- Stops air passing round a fixed divider in a vane motor's chamber.
- The divider has a groove all round, 2 mm wide, with a rectangular floor of 6.9 mm (radial) x 12.4 mm (along the shaft).
- Surfaces to seal, from the shaft axis: a turning hub at 7 mm radius, the chamber bore at 16.5 mm, and two flat end faces 15 mm apart. The corners between them are sharp.
- Gaps beside the divider reach about 0.6 mm.
- The hub swings 120 degrees, 180 cycles a minute, greased; drag matters, as the motor must start at 0.15 MPa.
- Air to 0.6 MPa from either side, without oil.
- 1,000 a year.

An O-ring would round the chamber's corners and leak there, so the seal is a rectangular frame with square outer corners. It is compression moulded in NBR, which suits greased air service.

Its inside is 6.9 x 12.4 mm and hugs the groove's floor. Its outside is 9.9 x 15.4 mm, 0.2 mm proud on every side. The cord is therefore 1.5 mm deep in a 1.3 mm space, a squeeze of 13 %: enough to bridge the gaps, light enough to limit drag on the hub.

The cord is 1.6 mm wide in a 2 mm groove, which leaves the rubber somewhere to go. Its long edges are rounded to 0.6 mm, so only a narrow band presses on the hub. The mould parts on that rounded shoulder, which keeps the flash off the sealing band.

The model, in OpenSCAD:

```openscad
// Stopper seal. A frame that hugs the floor of the groove round the divider.

$fn = 96;

CHAMBER_D = 33;
CHAMBER_L = 15;
HUB_D = 14;
SEAL_SEAT = 1.3;
SQUEEZE = 0.2;
CORD_W = 1.6;  // section of the stopper seal
CORD_R = 0.6;

wide = (CHAMBER_D - HUB_D) / 2;
eps = 0.01;

// Section across the frame's outline, rounded at both faces.
module outline_section(width) {
    offset(r = CORD_R)
        square([width - 2 * CORD_R, CORD_W - 2 * CORD_R], center = true);
}

// Section across the frame's window, flared at both faces.
module window_section(width) {
    flare = [for (i = [0:24]) let (a = i * 90 / 24)
        [width / 2 + CORD_R * (1 - cos(a)), CORD_W / 2 - CORD_R * (1 - sin(a))]];
    side = concat(flare, [[width / 2 + CORD_R, CORD_W / 2 + eps]]);
    n = len(side) - 1;
    polygon(concat(
        side,
        [for (i = [n:-1:0]) [-side[i].x, side[i].y]],
        [for (p = side) [-p.x, -p.y]],
        [for (i = [n:-1:0]) [side[i].x, -side[i].y]]
    ));
}

// Two sections run across each other, so that their rounds meet in mitres.
module crossed() {
    intersection() {
        rotate([90, 0, 0])
            linear_extrude(height = 2 * CHAMBER_L, center = true)
                children(0);
        rotate([90, 0, 90])
            linear_extrude(height = 2 * CHAMBER_L, center = true)
                children(1);
    }
}

// The ring from the floor of the divider's groove out to hub, bore and end faces, and by over beyond them.
module seal_frame(over = 0) {
    difference() {
        crossed() {
            outline_section(wide + 2 * over);
            outline_section(CHAMBER_L + 2 * over);
        }
        crossed() {
            window_section(wide - 2 * SEAL_SEAT);
            window_section(CHAMBER_L - 2 * SEAL_SEAT);
        }
    }
}

translate([0, (HUB_D + CHAMBER_D) / 4, 0])
    rotate([90, 0, 90])
        seal_frame(SQUEEZE);
```
